- This is the front half of a toy batter's trousers. With a rear half it joins the ankles to an upright tube that guides everything above.
- Heights are from the hem, on the figure's axis; the seam is the plane y = 0.
- Ankles: hollow, with 1.8 mm walls, at x = ±20.5 mm, reaching 16 mm up. They are 22 mm square at the shoe, 24.5 mm below the hem, and taper by 0.5° a side to 21.6 mm at the hem. Each has a 7.2 mm hole along y at 9 mm.
- Tube: 30 mm outside, its foot at 42.3 mm, with a 7.2 mm hole along y at 54.5 mm.
- Above: a cam of 30.4 mm bore turns on the trousers at 70 mm. The torso's underside, with a 42.8 mm opening round the cam, turns at the same height and must not rub.
- Rear half: a lip 1.2 mm high along the seam, and 2.8 mm pegs, 5 mm long, at x = ±21 mm, 26 mm up, and x = ±28 mm, 58 mm up.
- Load from the tube: 300 N down in abuse, and a twist of up to 9 N m for an instant, shared by both halves.
- 200,000 a year, in a tool without slides.

Everything this half has to grip lies on the seam or points along y, so one straight pull forms it all. ABS suits, because it can be solvent cemented to ankles, tube and rear half.

The shell is 1.8 mm thick, 75.5 mm wide at the hips and 72.5 mm at the hem, with a slot between the legs. A rib 40 mm wide carries the tube's foot, and a second one fits round the tube just above.

Three hollow posts, 7 mm outside and 4.6 mm inside, reach 3.7 mm into the ankles and 4 mm into the tube. Half of 300 N on 44 mm² of ankle post is 3.4 MPa in shear. Bending is worse: 75 N on each post, 4.6 mm from the front wall to the middle of the ankle's wall, is 13 MPa on 27 mm³, which ABS bears with its 40 MPa or so; the twist needs testing. The bores keep the posts from sinking the outside face.

On the hips, half of a 35 mm ring stands 1 mm proud. The cam turns on it, and the torso clears the rest. A rebate takes the rear half's lip, and four sockets its pegs.

The part in CadQuery (millimetres):

```python
"""Legs front."""

import math
import cadquery as cq

WALL = 1.8
DRAFT, RIB_DRAFT, POST_DRAFT = 2.0, 0.5, 0.7  # degrees
RIB = 1.5
BURIED = 0.6  # ribs end this far under the outside
LEAD_IN, GLUE_GAP = 0.3, 0.05
LIP_H, LIP_OUTER, LIP_PLAY = 1.2, 0.95, 0.1  # lap joint of two shells
SHOE_TOP = 25.5
ANKLE_X, ANKLE_W, ANKLE_R = 20.5, 22, 3.5
HEM_Z, LEGS_H = 50, 69
HIP_W, HEM_W, LEGS_CORNER_R, LEGS_EDGE_R = 75.5, 72.5, 4, 2.8
HIP_D, HEM_D = 49, 30
CROTCH_Z, CROTCH_R, HEM_GAP = 36.5, 3, 10.5
KEY_D = 7
KEY_BORE = 4.6
KEY_GRIP = 4
ANKLE_KEY_Z, SLEEVE_KEY_Z = 9, 54.5
SEAT_Z, CRADLE_Z, SEAT_W = 42.3, 48, 40  # ribs under and round the sleeve's foot
PEGS = [(x * side, z) for x, z in ((21, 26), (28, 58)) for side in (1, -1)]
PEG_D, SOCKET_D = 2.8, 5.2
THRUST_D, THRUST_FOOT, THRUST_CONE = 35, 0.8, 1  # ring on the hips that the lower cam turns on
WAIST_GAP = 1
SLEEVE_D = 30


def lean(depth, angle=DRAFT):
    """What a drafted face gains over a depth."""
    return depth * math.tan(math.radians(angle))


def about_y(profile, start, end):
    """A turned shape from (radius, length) points, which runs from y = start toward y = end."""
    way = math.copysign(1, end - start)
    points = [(0, start), *[(r, start + way * s) for r, s in profile], (0, end)]
    return cq.Workplane("XY").polyline(points).close().revolve(360, (0, 0, 0), (0, 1, 0))


def post(d, tip, root, lead=0.0):
    """A round post along Y, d across at its tip and drafted toward its root."""
    length = abs(root - tip)
    nose = [(d / 2 - lead, 0), (d / 2, lead)] if lead else [(d / 2, 0)]
    return about_y([*nose, (d / 2 + lean(length, POST_DRAFT), length)], tip, root)


def bore(d, mouth, floor, lead=0.0):
    """A cored hole along Y, d across at its mouth and drafted toward its floor."""
    length = abs(floor - mouth)
    funnel = [(d / 2 + lead, 0), (d / 2, lead)] if lead else [(d / 2, 0)]
    return about_y([*funnel, (d / 2 - lean(length, POST_DRAFT), length)], mouth, floor)


def rib(x0, x1, z0, z1, root, tip=0.0):
    """A rib in a front shell, of this section at the depth root, drafted toward the depth tip."""
    return (
        cq.Workplane("ZX", origin=((x0 + x1) / 2, -root, (z0 + z1) / 2))
        .rect(z1 - z0, x1 - x0)
        .extrude(root - tip, taper=RIB_DRAFT)
    )


def legs_outline(inset):
    """The outline of the trousers at the seam, ready to extrude toward the front."""
    wire = (
        cq.Workplane("XZ")
        .moveTo(CROTCH_R, CROTCH_Z)
        .lineTo(HEM_GAP / 2, 0)
        .lineTo(HEM_W / 2, 0)
        .lineTo(HIP_W / 2, LEGS_H)
        .lineTo(-HIP_W / 2, LEGS_H)
        .lineTo(-HEM_W / 2, 0)
        .lineTo(-HEM_GAP / 2, 0)
        .lineTo(-CROTCH_R, CROTCH_Z)
        .tangentArcPoint((CROTCH_R, CROTCH_Z), relative=False)
        .close()
        .val()
    )
    corners = [v for v in wire.Vertices() if abs(v.X) > CROTCH_R + 1]
    outline = cq.Workplane("XZ").add(wire.fillet2D(LEGS_CORNER_R, corners)).toPending()
    return outline.offset2D(-inset) if inset else outline


def legs_body(inset):
    """The front half of the trousers as a solid."""
    front = cq.Plane(origin=(0, -HEM_D / 2, 0), xDir=(1, 0, 0), normal=(0, -LEGS_H, (HEM_D - HIP_D) / 2))
    beyond = cq.Workplane(front).workplane(offset=-inset).rect(3 * LEGS_H, 3 * LEGS_H).extrude(HIP_D)
    return (
        legs_outline(inset)
        .extrude(HIP_D / 2 + 1, taper=DRAFT)
        .cut(beyond)
        .faces("<Y")
        .edges()
        .fillet(LEGS_EDGE_R - inset)
    )


def legs_ways():
    """Where ankles and sleeve pass the walls of a front half, with a gap for cement."""
    half = ANKLE_W / 2 - lean(HEM_Z - SHOE_TOP, RIB_DRAFT) + GLUE_GAP
    flank = [(half + lean(y + half, RIB_DRAFT), y) for y in (-half, half)]
    ankle = (
        cq.Workplane("XY", origin=(0, 0, -WALL))
        .polyline([*flank, *[(-x, y) for x, y in reversed(flank)]])
        .close()
        .extrude(2.5 * WALL)
        .edges("|Z")
        .fillet(ANKLE_R - 0.2)
    )
    sleeve = cq.Workplane("XY", origin=(0, 0, SEAT_Z + 1)).circle(SLEEVE_D / 2 + GLUE_GAP).extrude(LEGS_H)
    return sleeve.union(ankle.translate((ANKLE_X, 0, 0))).union(ankle.translate((-ANKLE_X, 0, 0)))


def thrust_ring():
    """The front half of the boss on the hips. Its top falls a little toward the rim, for draft."""
    top, rim = LEGS_H + WAIST_GAP, THRUST_D / 2
    return (
        cq.Workplane("XZ")
        .polyline([
            (0, LEGS_H - THRUST_FOOT),
            (rim, LEGS_H - THRUST_FOOT),
            (rim, top - lean(rim - SLEEVE_D / 2, THRUST_CONE)),
            (0, top + lean(SLEEVE_D / 2, THRUST_CONE)),
        ])
        .close()
        .revolve(180, (0, 0, 0), (0, -1, 0))
    )


def legs_inside(z):
    """The y of the front wall's inner face at a height."""
    return WALL - (HEM_D + (HIP_D - HEM_D) * z / LEGS_H) / 2


deep = HIP_D / 2
seat_top = SEAT_Z + lean(deep - SLEEVE_D / 2, RIB_DRAFT)
seat = rib(-SEAT_W / 2, SEAT_W / 2, seat_top - WALL, seat_top, deep, LIP_H + LIP_PLAY)
cradle = rib(-SEAT_W / 2, SEAT_W / 2, CRADLE_Z - RIB, CRADLE_Z, deep)
keys = ((ANKLE_X, ANKLE_KEY_Z, ANKLE_W), (-ANKLE_X, ANKLE_KEY_Z, ANKLE_W), (0, SLEEVE_KEY_Z, SLEEVE_D))

# half shell with the rebate of the lap joint
legs = legs_body(0).cut(legs_body(WALL)).cut(legs_outline(LIP_OUTER).extrude(LIP_H))
legs = legs.union(thrust_ring())
buried = legs_body(BURIED)
for web in (seat, cradle):
    legs = legs.union(web.intersect(buried))
legs = legs.cut(legs_ways())
for x, z, width in keys:
    tip, floor = KEY_GRIP - width / 2, legs_inside(z)
    key = post(KEY_D, tip, floor - WALL / 2, LEAD_IN).cut(bore(KEY_BORE, tip, floor - WALL / 4))
    legs = legs.union(key.translate((x, 0, z)))
for x, z in PEGS:
    floor = legs_inside(z)
    socket = post(SOCKET_D, 0, floor - WALL / 2).cut(bore(PEG_D + 2 * GLUE_GAP, 0, floor - WALL / 4, LEAD_IN))
    legs = legs.union(socket.translate((x, 0, z)))

result = legs
```
